Two of these rods keep the tool of an air cylinder straight, so 2,400 are needed a year. The front end, our datum, sits in a plate, in a seat 18 mm wide and 2 mm deep, held by an M10 bolt that enters it by 16.5 mm; two ball bushings for a 20 mm shaft cover it from 27.35 to 87.35 mm back, and when the rod slides forward 50 mm they cover it from 77.35 to 137.35 mm. Each rod carries 98 N across its axis, 91 mm ahead of the bushings at full stroke, and should hardly bend; its bolt is tightened to 43 N m when only the rear end can be reached, and the rod may be 155 mm long.

Balls run straight on the surface, so it must be hard: bearing steel 100Cr6, turned, induction hardened, ground and given 0.01 mm of chrome, which brings the track up to 20 h6.

The rod is 140 mm long. At full stroke the bushings reach 137.35 mm, so all their balls still have track under them before the 0.6 mm end chamfer. A solid 20 mm section bends only about 0.03 mm under 98 N at 91 mm, counting its bend between the bushings.

The front neck is 17.97 mm across and 2.5 mm long, in a seat 2 mm deep. The end face therefore bears on the seat's floor and squares the rod to the plate. Neck and face are ground true to the finished track for that reason. The M10 thread is 20 mm deep.

The track can't be gripped without harm, so the rear end has a broached hexagon socket, 8.1 mm across flats and 6 mm deep. An 8 mm key holds the rod there while its bolt is tightened.

CAD program (CadQuery, mm):

```python
"""Guide rod."""

from math import cos, radians, tan
import cadquery as cq

BODY_L = 94
ROD_D = 20
PLATE_GAP = 22
GUIDE_OUT = 22  # the guide rods stand so far out of the rear face
RUN_FIT = 0.03
EDGE, LEAD = 0.3, 0.5  # broken edge, lead-in chamfer
DRILL_POINT = 140
M10 = (10, 1.5, 8.5)
ROD_THREAD, ROD_DRILL = 20, 24
PLATE_SEAT, NECK_L = 2, 2.5  # the rods' necks bear on the floors of seats in the plate
GUIDE_NECK_D = 18
GUIDE_END = 0.6
GUIDE_SOCKET_AF, GUIDE_SOCKET, GUIDE_PILOT_D, GUIDE_PILOT = 8.1, 6, 8.2, 9  # ISO 4762 socket: an 8 mm ISO 2936 key holds the rod against its bolt
ROD_X = -PLATE_GAP - PLATE_SEAT
GUIDE_L = BODY_L + GUIDE_OUT - ROD_X


def drilled_hole(d, depth, wide=None, mouth=0.0):
    """A hole down -z that ends in the drill's point. wide: (diameter, depth) of its thread, reamed part or counterbore."""
    r, top = d / 2, (wide[0] if wide else d) / 2
    corners = [(0, 0), (top + mouth, 0)] + [(top, -mouth)] * bool(mouth)
    if wide:
        corners += [(top, -wide[1]), (r, -wide[1])]
    corners += [(r, -depth), (0, -depth - r / tan(radians(DRILL_POINT / 2)))]
    return cq.Workplane("XZ").polyline(corners).close().revolve(360, (0, 0, 0), (0, 1, 0))


def tapped_hole(thread, length, depth, mouth=EDGE):
    return drilled_hole(thread[2], depth, (thread[0], length), mouth)


def turned(corners):
    """A solid turned about z, from corners (diameter, station)."""
    return (
        cq.Workplane("XZ")
        .polyline([(d / 2, z) for d, z in corners])
        .close()
        .revolve(360, (0, 0, 0), (0, 1, 0))
    )


d, neck = ROD_D - RUN_FIT, GUIDE_NECK_D - RUN_FIT
rod = turned([(0, 0), (neck - 2 * EDGE, 0), (neck, EDGE), (neck, NECK_L), (d, NECK_L + (d - neck) / 2),
              (d, GUIDE_L - GUIDE_END), (d - 2 * GUIDE_END, GUIDE_L), (0, GUIDE_L)])
rod = rod.cut(tapped_hole(M10, ROD_THREAD, ROD_DRILL, LEAD).rotate((0, 0, 0), (1, 0, 0), 180))
rod = rod.cut(drilled_hole(GUIDE_PILOT_D, GUIDE_PILOT, mouth=GUIDE_END).translate((0, 0, GUIDE_L)))
socket = (
    cq.Workplane("XY", origin=(0, 0, GUIDE_L))
    .polygon(6, GUIDE_SOCKET_AF / cos(radians(30)))
    .extrude(-GUIDE_SOCKET)
)

result = rod.cut(socket)
```
